Just above the knee, a powered brace pushes on the front of the thigh. We need the shell that spreads this push: 450 N at peak, through a 4 mm foam pad.

Set the datum midway between two M3 screws on the bow's flat seat in front of the leg, with x toward the leg, y up and z sideways. The screws sit at z ±10 and reach 5 mm into the shell; the seat is 11 mm high. The skin starts at about x 11. Thirty millimetres further back the thigh is 110 mm wide, and its flanks open at about 35° a side. On the leg's outer side the bow curves back past the shell: at x 55 the rib on its inner face stands 70.8 mm from the middle, between y 11 and 21.

A band closes round the back of the thigh. Its 40 mm webbing is sewn inside one flank at x 39, y −6. On the other flank, at x 41, y −6, a cord stud is clamped round a 9 mm spigot. Left and right legs use the same part, 4,000 a year, in sweat and rain.

The push needs area, so the shell follows the thigh: a blunt crown with flanks splayed 35°, about 65 mm high in the middle and 49 mm at the edges. It ends 52 mm behind the seat, where it is 137 mm wide, far enough to hold band and stud. At x 55 the outer flank's rear edge would stand 0.4 mm from the bow's rib and couldn't give outward; x 52 leaves it 2 mm.

It is moulded in glass-filled polypropylene with a 1.15 mm wall, which lets the flanks give to different legs. At the crown, though, this wall would be too thin to spread the push. Over a pad 100 mm wide, 162 N falls on each side beyond the bosses' frame, on average 18 mm out: 2.9 N m on a section modulus of 23 mm³, or about 125 MPa, where the material breaks near 80 MPa. So the wall is 3 mm at the crown, with the extra on the side toward the seat, and thins to 1.15 mm where the flanks run straight at x 28. At the frame's edge it is still 2.8 mm, with a section modulus of about 65 mm³; that brings the stress down to about 45 MPa. The splay is ample draft for a mould that opens fore and aft.

The crown lies 3.65 mm behind the seat. Two 8 mm bosses with brass M3 inserts cross that gap, inside a 28 × 11 mm frame of 1 mm ribs. The frame passes the load to the seat over its whole height and stops the shell from rocking on two points.

Each flank has a 9.1 mm hole for the stud, drilled square to the wall after moulding. Having both makes the part fit either leg.

CAD program (build123d, mm):

```python
"""Front shell. The brief's datum lies at (-63, 117, 0) here; the axes run the same way."""

import math
from bisect import bisect
from build123d import *

BAND_Y = 111
BOW_X = (102, -118)
SEAT_DEPTH = 5
CUFF_WALL = 1.15
CROWN_WALL = 3  # it spreads the push beyond the bosses' frame
FRONT_SHELL = dict(wall=CUFF_WALL, half=76, splay=35, full=0.62, rows=[(72, -63, -37), (88, -59, -35), (104, -57.5, -35), (120, -57.5, -35), (136, -58.5, -35), (150, -62, -37), (164, -68, -40)],
                   outline=[(-80, 85, 0), (-11, 88, 9), (-11, 137, 9), (-42, 150, 20), (-80, 151, 0)],
                   pad=[(-80, 91, 0), (-31, 93, 6), (-31, 140, 6), (-80, 146, 0)])
FRONT_SHELL_AT = (34, -84)
BOSS_SPAN = 10
BOSS_D = 8
INSERT = (4, 5)
FRONT_BOSS_Y = 117
FRONT_STUD_X = -22
SADDLE = (11, 1)  # height and thickness of the ribs between shell and bow
STUD_PLATE = (24, 9, 1.5)
ADD, CUT, ASIDE = Mode.ADD, Mode.SUBTRACT, Mode.PRIVATE


def polar(r, angle):
    return (r * math.cos(math.radians(angle)), r * math.sin(math.radians(angle)))


def tan(angle):
    return math.tan(math.radians(angle))


def row_at(rows, x):
    """The row at x, on curves that pass through the given rows and never overshoot them."""
    steps = [b[0] - a[0] for a, b in zip(rows, rows[1:])]
    rates = [[(v - u) / h for u, v in zip(a, b)] for a, b, h in zip(rows, rows[1:], steps)]
    slopes = [rates[0], *([2 * p * q / (p + q) if p * q > 0 else 0 for p, q in zip(a, b)] for a, b in zip(rates, rates[1:])), rates[-1]]
    k = min(max(bisect([r[0] for r in rows], x) - 1, 0), len(steps) - 1)
    t, h = (x - rows[k][0]) / steps[k], steps[k]
    return [(1 + 2 * t) * (1 - t) ** 2 * a + t * (1 - t) ** 2 * h * p + t * t * (3 - 2 * t) * b + t * t * (t - 1) * h * q
            for a, b, p, q in zip(rows[k], rows[k + 1], slopes[k], slopes[k + 1])]


def spaced(a, b, count):
    return [a + (b - a) * k / (count - 1) for k in range(count)]


def outline(points):
    """A face through (x, y) or (x, y, corner radius)."""
    face = Face(Wire.make_polygon([p[:2] for p in points]))
    for x, y, r in (p for p in points if len(p) > 2 and p[2]):
        face = face.fillet_2d(r, [face.vertices().sort_by_distance((x, y, 0))[0]])
    return face


def turn(profile, mode=ADD):
    """Revolves (radius, z[, corner radius]) about Z."""
    return revolve(Plane.XZ * outline(profile), Axis.Z, mode=mode)


def cone(at, r0, r1, z0, z1):
    return Solid.make_cone(r0, r1, abs(z1 - z0), Plane((*at, z0), x_dir=(1, 0, 0), z_dir=(0, 0, z1 - z0)))


def drawn_in(points, by):
    """A polygon whose sides have all moved inward by so much."""
    points, moved = [Vector(*p) for p in points], []
    hand = math.copysign(1, sum(a.cross(b).Z for a, b in zip(points, points[1:] + points[:1])))
    for a, b, c in zip(points[-1:] + points, points, points[1:] + points[:1]):
        n, m = (Vector(0, 0, hand).cross(v).normalized() for v in (b - a, c - b))
        moved.append(b + (n + m) * (by / (1 + n.dot(m))))
    return moved


def drafted(points, z0, z1, draft):
    """A polygon's prism from z0 to z1 whose sides lean in by the draft (out, if it is negative)."""
    low, high = ([p + Vector(0, 0, z) for p in drawn_in(points, abs(z - z0) * tan(draft))] for z in (z0, z1))
    walls = [(low[k - 1], low[k], high[k], high[k - 1]) for k in range(len(low))]
    return Solid(Shell([Face(Wire.make_polygon(ring)) for ring in (low, high, *walls)]))


def corners(x0, x1, y0, y1):
    return [(x0, y0), (x1, y0), (x1, y1), (x0, y1)]


FRONT_AT = Pos(FRONT_SHELL_AT[0], 0, FRONT_SHELL_AT[1]) * Rot(0, 180, 0)


def facing(at, way):
    return Location(Plane(at, x_dir=(0, 1, 0), z_dir=way))


FRONT_SEATS = [facing((BOW_X[0] - SEAT_DEPTH, FRONT_BOSS_Y, FRONT_SHELL_AT[1] + z), (-1, 0, 0)) for z in (BOSS_SPAN, -BOSS_SPAN)]


def wall_at(shell, x, way, inset=0):
    """The plane of a shell's side wall at x: X along it toward the opening, Z outward."""
    z = shell["half"] + x * tan(shell["splay"])
    along, out = polar(1, shell["splay"]), polar(1, shell["splay"] + 90)
    return Location(Plane((x, 0, way * z), x_dir=(along[0], 0, way * along[1]), z_dir=(out[0], 0, way * out[1]))) * Pos(0, 0, -inset)


def shell_body(shell, inset):
    """All that a shell's outer face encloses, or its inner one."""
    rows, mouth, sections = shell["rows"], max(p[0] for p in shell.get("inner", shell["outline"])) + 20 + inset, []
    for y in spaced(rows[0][0], rows[-1][0], 12):
        _, crown, start = row_at(rows, y)
        crown += inset * math.hypot(1, row_at(rows, y + 0.5)[1] - row_at(rows, y - 0.5)[1])
        side = lambda x: Vector(x, y, shell["half"] + x * tan(shell["splay"]) - inset * math.hypot(1, tan(shell["splay"])))
        tip, knee, bend = Vector(crown, y, 0), side(crown), side(start)
        net = [side(mouth), bend, bend + (knee - bend) * shell["full"], tip + (knee - tip) * shell["full"], tip]
        twin = [Vector(v.X, v.Y, -v.Z) for v in net]
        sections.append(Wire([Edge.make_line(*net[:2]), Edge.make_bezier(*net[1:]), Edge.make_bezier(*twin[:0:-1]), Edge.make_line(twin[1], twin[0]), Edge.make_line(twin[0], net[0])]))
    return Solid.make_loft(sections)


def shell_prism(points, inner=None):
    """What a shell's edges enclose; its inner wall may have an outline of its own."""
    if inner:
        return Solid.extrude(Pos(0, 0, 3) * outline(points), (0, 0, 150)).fuse(Solid.extrude(Pos(0, 0, 3) * outline(inner), (0, 0, -150))).solid()
    return Solid.extrude(Pos(0, 0, -150) * outline(points), (0, 0, 300))


def shell_bosses(face_x, y):
    """The two bosses and the frame of ribs that stand on the bow, so that the shell can't rock; and the holes for the inserts."""
    at, (high, t) = [Pos(face_x, y, z) * Rot(0, 90, 0) for z in (BOSS_SPAN, -BOSS_SPAN)], SADDLE
    ribs = [corners(-BOSS_SPAN - 4, BOSS_SPAN + 4, v - t / 2, v + t / 2) for v in ((high - t) / 2, (t - high) / 2)] + [corners(x - t / 2, x + t / 2, t / 2 - high / 2, high / 2 - t / 2) for x in (BOSS_SPAN, -BOSS_SPAN)]
    return ([a * cone((0, 0), BOSS_D / 2, BOSS_D / 2 + 0.3, 0, 20) for a in at] + [Pos(face_x, y, 0) * Rot(0, 90, 0) * drafted(rib, 0, 20, -0.6) for rib in ribs],
            [a * turn([(0, 0), (INSERT[0] / 2, 0), (INSERT[0] / 2, INSERT[1]), (INSERT[0] / 2 + 0.25, 22), (0, 22)], ASIDE).solid() for a in at])


def both_walls(shell, x, y):
    return [Pos(0, y, 0) * wall_at(shell, x, way) for way in (1, -1)]


FRONT_BOSSES = ((FRONT_AT.inverse() * FRONT_SEATS[0]).position.X, FRONT_BOSS_Y)
FRONT_HOLES = [(at, STUD_PLATE[1] + 0.1) for at in both_walls(FRONT_SHELL, FRONT_STUD_X, BAND_Y)]
shell = FRONT_SHELL
# The crown's extra wall lies toward the seat, and dies away where the flanks run straight
outside = shell | dict(rows=[(y, crown - (CROWN_WALL - CUFF_WALL), start) for y, crown, start in shell["rows"]])
bosses = shell_bosses(*FRONT_BOSSES)
holes = FRONT_HOLES

with BuildPart() as p:
    add([shell_body(outside, 0) & shell_prism(shell["outline"], shell.get("inner")), *bosses[0]])
    add([shell_body(shell, shell["wall"]), *bosses[1]], mode=CUT)
    for at, d in holes:
        add(Solid.make_cylinder(d / 2, shell["wall"] + 2, Plane(at).offset(-shell["wall"] - 1)), mode=CUT)

result = p.part
```
